The head of a pipe inspection robot needs a frame that carries two free wheels, a lamp board and a camera. From the middle of the front axle, with x across, y rearward and z up: the wheels' journals have 10 mm feet, 1.5 mm thick, on faces at x = ±25, each held by an M3 screw; the wheels are hollow and leave a sphere of 31 mm radius free, but only as far as their flat hub floors at x = ±25.7; the robot's first joint seats on the rear with a 16.5 mm radius and M2.5 screws at x = ±15, 28° above and below the rearward direction; a camera housing 15.6 mm wide and 19.8 mm long stands on the 1 mm board, and its wires come from behind through a 6.5 mm sleeve at z = 6.5. Each wheel brings about 7 N; ten heads are built a year, for wet pipe.

The joint behind wants a cylinder of 16.5 mm radius, so the frame starts as a turned 33 mm bar of 6061-T6, 50 mm long. The outside needs no further work where the joint seats. Its ends are chamfered by 2 mm and stay 2 mm inside the wheels' free sphere. The closest gap is at the flat end faces, which clear the turning hubs by 0.7 mm.

Milling then leaves two 8 mm arms for the wheels, a 7 mm bar across the rear for the joint's threads, and a 7 mm shelf between them for board and camera. The shelf's top is at z = 4, so board and camera stand in the open between the arms and look straight ahead.

The journals' feet are sunk 1.5 mm into the arms, which locates them. Their M3 threads run on into the shelf's ends. The board has two threads of its own. The camera's screws pass up through the shelf from below, so their heads stay out of the picture. The wire sleeve's hole goes through the rear bar. The finished frame is black anodised, as bare aluminium would corrode round the stainless screws and journals in wet pipe.

The model, in CadQuery:

```python
"""Front bracket."""

from math import cos, radians, sin, tan
import cadquery as cq

SKIRT_R = 16.5
SWING_TOP = 12
SKIRT_SCREW_X = 15
SKIRT_SCREW_ANGLE = 28
ARM_IN, ARM_OUT, ARM_CHAMFER, BAR_Y, HEAD_CORNER = 17, 25, 2, 9.5, 2.6
SHELF_Z, SHELF_FRONT = (-3, 4), -14
WIRE_BUSH, WIRE_BUSH_Z = (4.4, 6.5, 5), 6.5                              # the wire sleeve's bore, outside, length; it is slit, and goes round the wires once their plug has passed the hole
HEAD_SCREW, CAMERA_SCREW = (13, -7), (5.5, -4)
STUB_FOOT = (10, 1.5)
PITCH = {2.5: 0.45, 3: 0.5}
X, Y, Z = cq.Vector(1, 0, 0), cq.Vector(0, 1, 0), cq.Vector(0, 0, 1)


def radial(angle):
    """A direction square to an axle, turned from +y toward +z."""
    return cq.Vector(0, cos(radians(angle)), sin(radians(angle)))


def flat(at, along, d, depth):
    """A flat-bottomed hole, as a solid to cut."""
    return cq.Workplane(cq.Plane(origin=at, normal=along)).circle(d / 2).extrude(depth)


def drill(at, along, d, depth):
    """A drilled hole with its conical tip, as a solid to cut."""
    tip = cq.Solid.makeCone(d / 2, 0, d / 2 * tan(radians(31)), at + along * depth, along)
    return flat(at, along, d, depth).union(cq.Workplane(obj=tip))


def tap(at, along, d, depth):
    """A threaded hole at its outside diameter, with the drill running on below."""
    pitch = PITCH[d]
    return drill(at, along, d - pitch, depth + 2 * pitch).union(flat(at, along, d, depth))


bracket = cq.Workplane("YZ", origin=(-ARM_OUT, 0, 0)).circle(SKIRT_R).extrude(2 * ARM_OUT)
bracket = bracket.faces("<X or >X").edges().chamfer(ARM_CHAMFER)

# leaves two arms, a bar and a shelf
for z in (SHELF_Z[1], SHELF_Z[0] - SKIRT_R):
    pocket = (
        cq.Workplane("XY", origin=(0, BAR_Y - SKIRT_R, z))
        .rect(2 * ARM_IN, 2 * SKIRT_R)
        .extrude(SKIRT_R)
        .edges("|Z")
        .fillet(HEAD_CORNER)
    )
    bracket = bracket.cut(pocket)

bracket = bracket.cut(
    cq.Workplane("XY").box(2 * ARM_IN, 5, 2 * SKIRT_R).translate((0, SHELF_FRONT - 2.5, 0))
)
for z in (SWING_TOP + 5, -SWING_TOP - 5):
    bracket = bracket.cut(cq.Workplane("XY").box(2 * ARM_IN, 2 * SKIRT_R, 10).translate((0, 0, z)))

for side in (1, -1):
    # seat and thread for a wheel's journal
    bracket = bracket.cut(flat(X * (side * ARM_OUT), X * -side, *STUB_FOOT))
    bracket = bracket.cut(tap(X * (side * ARM_OUT), X * -side, 3, 9))

    # skirt screws
    out = radial(side * SKIRT_SCREW_ANGLE)
    for s in (-1, 1):
        bracket = bracket.cut(tap(X * (s * SKIRT_SCREW_X) + out * SKIRT_R, out * -1, 2.5, 3.2))

    # head and camera screws in the shelf
    bracket = bracket.cut(tap(cq.Vector(side * HEAD_SCREW[0], HEAD_SCREW[1], SHELF_Z[1]), Z * -1, 2.5, 4.7))
    bracket = bracket.cut(drill(cq.Vector(side * CAMERA_SCREW[0], CAMERA_SCREW[1], SHELF_Z[1]), Z * -1, 2.2, 8))

# head wire hole
bracket = bracket.cut(
    drill(cq.Vector(0, SKIRT_R, WIRE_BUSH_Z), Y * -1, WIRE_BUSH[1], SKIRT_R - BAR_Y + 0.2)
)

result = bracket
```
